An equipment box on a wet-channel robot needs a cover that opens by hand and keeps out splashes to IP54. Taking the middle of the box and the top of its rim as zero, the box measures 478 mm across by 508 mm lengthwise, and a soft seal on its rim must be squeezed from 6 to 4 mm. Two hinge leaves lie 6 mm behind the box's rear wall, with M4 screws 184 and 216 mm either side, 8 mm below the rim; two M22 latches sit 175 mm either side and 110 mm ahead of the middle, and two stiffening strips, 220 mm ahead and behind, take M4 screws 110 and 145 mm either side. We need five a year.

Water has to drip off outside the box, and the sheet has to stay flat enough to press a soft seal. I laser-cut and fold 2 mm 5052, then powder coat it.

At 490 x 520 mm it leaves 4 mm between lip and box at the sides. Lips of 20 mm hang 14 mm below the rim when the seal is squeezed, so along the lips splashes meet an overlap before they reach the seal. At the four corners, where each lip ends 18 mm short of the lid's edge, there is no overlap and the seal alone stops them. The rear lip is 25 mm, because the hinge screws sit 14 mm below the top; that leaves 11 mm of sheet under their centres instead of 6.

The corners are rounded to 14 mm, and the lips stop short of them with 2 mm reliefs, so nothing needs welding or tears in the fold. The hinge holes are 5.4 mm for clinch nuts, the latch holes 22.3 mm and the eight strip holes 4.5 mm.

CAD program (FreeCAD, mm):

```python
"""Lid. z = 0 is its top. The lips stop short of the round corners."""

import math

import FreeCAD as App
import Part
from FreeCAD import Vector

THIN = 2
WALL = 3
BEND_RADIUS = {THIN: 2, WALL: 4}
CLEAR = {2: 2.2, 2.5: 2.9, 3: 3.4, 4: 4.5, 5: 5.5, 6: 6.6, 8: 9, 10: 11}
CLINCH = {4: (5.4, 7.9, 2), 5: (6.4, 8.7, 2), 6: (8.7, 11, 4)}  # hole, body, height
DECK_Z = 320
BOX_H = 86
BOX_Y = -60
LID_W, LID_L, LID_LIP, LID_REAR_LIP = 490, 520, 20, 25
LID_R, LID_RELIEF = 14, 2  # a relief beside each folded lip
LID_SCREWS = (-145, -110, 110, 145)
STIFFENER_Y = 220
LID_SEAL = 4
BOX_TOP = DECK_Z + BOX_H
LID_Z = BOX_TOP + LID_SEAL + THIN
LATCH_X = 175
LATCH_Y = -170
LATCH_THREAD = 22
HINGE_X = 200
HINGE_Z = 384
HINGE_SCREWS = (-16, 16)
HINGE_UP = 14
LID_HOLES = [(x, way * STIFFENER_Y) for way in (-1, 1) for x in LID_SCREWS]
HINGE_HOLES = [way * HINGE_X + x for way in (-1, 1) for x in HINGE_SCREWS]


def bent_strip(start, reach, depth, thickness, y):
    """The edge of a sheet that runs out along x and bends down at reach."""
    inner = BEND_RADIUS[thickness]
    outer = inner + thickness
    cx, cz = reach - outer, -outer  # centre of the bend

    def on_bend(radius, angle):
        a = math.radians(angle)
        return Vector(cx + radius * math.cos(a), y, cz + radius * math.sin(a))

    top = Vector(start, y, 0)
    bottom = Vector(start, y, -thickness)
    tip_out = Vector(reach, y, -depth)
    tip_in = Vector(reach - thickness, y, -depth)
    edges = [
        Part.LineSegment(top, on_bend(outer, 90)),
        Part.Arc(on_bend(outer, 90), on_bend(outer, 45), on_bend(outer, 0)),
        Part.LineSegment(on_bend(outer, 0), tip_out),
        Part.LineSegment(tip_out, tip_in),
        Part.LineSegment(tip_in, on_bend(inner, 0)),
        Part.Arc(on_bend(inner, 0), on_bend(inner, 45), on_bend(inner, 90)),
        Part.LineSegment(on_bend(inner, 90), bottom),
        Part.LineSegment(bottom, top),
    ]
    return Part.Face(Part.Wire([e.toShape() for e in edges]))


def holes(points, d, direction=Vector(0, 0, -1)):
    """Cylinders of one size, to be cut through a piece."""
    return [Part.makeCylinder(d / 2, THIN, Vector(*p), direction) for p in points]


lid = Part.makeBox(LID_W, LID_L, THIN, Vector(-LID_W / 2, -LID_L / 2, -THIN))
lid = lid.makeFillet(LID_R, [e for e in lid.Edges if e.BoundBox.ZLength > THIN / 2])

reliefs = []
lips = []
for k, depth in enumerate([LID_LIP, LID_REAR_LIP, LID_LIP, LID_LIP]):
    reach, span = (LID_L / 2, LID_W / 2) if k % 2 else (LID_W / 2, LID_L / 2)
    half = span - LID_R - LID_RELIEF
    relief = Part.makeBox(6 * THIN, 2 * half, THIN, Vector(reach - 3 * THIN, -half, -THIN))
    reliefs.append(relief.rotated(Vector(0, 0, 0), Vector(0, 0, 1), 90 * k))
    half = span - LID_R - 2 * LID_RELIEF
    lip = bent_strip(reach - 4 * THIN, reach, depth, THIN, -half).extrude(Vector(0, 2 * half, 0))
    lips.append(lip.rotated(Vector(0, 0, 0), Vector(0, 0, 1), 90 * k))
lid = lid.cut(reliefs).multiFuse(lips).removeSplitter()

lid = lid.cut(holes([(x, LATCH_Y - BOX_Y, 0) for x in (-LATCH_X, LATCH_X)], LATCH_THREAD + 0.3))
lid = lid.cut(holes([(x, y, 0) for x, y in LID_HOLES], CLEAR[4]))
lid = lid.cut(holes([(x, LID_L / 2, HINGE_Z + HINGE_UP - LID_Z) for x in HINGE_HOLES], CLINCH[4][0], Vector(0, -1, 0)))

result = lid
Part.show(result)
```
